If a sealed lithium-ion cell makes gas, this plate must break its circuit for good. In normal use it passes 3 A from a tab below it to a vent disc above.

Work from the cell's axis. The plate lies in a plastic pocket 11.9 mm across, on a step with a 10.4 mm bore. A 0.3 mm insulating ring, 8.6 mm in the bore, separates its top from the vent disc, whose dished centre comes down and touches it over about 2.4 mm. That centre is aluminium and will be joined to yours. The aluminium tab, 3 mm wide, lies against the underside from 2.25 to 4.5 mm out on one side.

Gas must pass through to the disc. At about 1.2 MPa, an estimate to be tested, the disc pulls upward with 19 N, and your centre must then come away with it. There is 0.5 mm of height between step and ring. The plate is wetted by electrolyte. Allow for 5 million cells a year, with one plate in each.

The plate is a conductor with a breaking force, so the metal left at the break is the size that matters. Aluminium 1050-H14 welds to both neighbours and is soft enough to coin deeply. The plate is 11.6 x 0.5 mm, blanked, coined, then pierced.

A round V-score, 3 mm in diameter, leaves 0.05 mm of metal. Three 1.5 mm holes on that circle cut it into three necks, each about 1.6 mm long and 0.24 mm² in all. At 78 MPa in shear they tear at 0.24 x 78 = 19 N. An error of 0.005 mm in the metal left shifts that by a tenth. Strip varies by more than this in thickness, so the score's depth from the top can't be the controlled size. The coining punch stops at a set height above the anvil, which holds the metal left to 0.005 mm, and plates from each coil of strip are pressure-tested.

Inside the holes a circle 1.5 mm across stays whole for the weld to the vent disc. The tab is welded outside the score, so all current crosses the necks.

Four more 1.5 mm holes pass gas. They sit 3.35 mm to either side of the tab's centre line, clear of its 3 mm width.

The part in OpenSCAD (millimetres):

```openscad
// Interrupt plate. Its centre hangs on three scored necks between the inner gas holes; the vent disc tears them with 19 N, at about 1.2 MPa.

$fn = 96;

NECK_LEFT = 0.05;
PLATE_D = 11.6;
PLATE_T = 0.5;
GAS_HOLE_D = 1.5;
NECK_D = 3;
GAS_GRID = [2.4, 6.7];
eps = 0.01;

// A sheet on z = 0 with a round V-groove coined in its top, as wide as it is deep.
module scored(thickness, left, diameter) {
    depth = thickness - left;
    cut = depth + eps;
    difference() {
        children();
        rotate_extrude()
            translate([diameter / 2, left])
                polygon([[0, 0], [cut / 2, cut], [-cut / 2, cut]]);
    }
}

module gas_hole() {
    translate([0, 0, -eps])
        cylinder(d = GAS_HOLE_D, h = PLATE_T + 2 * eps);
}

difference() {
    scored(PLATE_T, NECK_LEFT, NECK_D)
        cylinder(d = PLATE_D, h = PLATE_T);

    for (a = [60, 180, 300])
        rotate([0, 0, a])
            translate([NECK_D / 2, 0, 0])
                gas_hole();

    for (x = [-1, 1], y = [-1, 1])
        translate([x * GAS_GRID[0] / 2, y * GAS_GRID[1] / 2, 0])
            gas_hole();
}
```
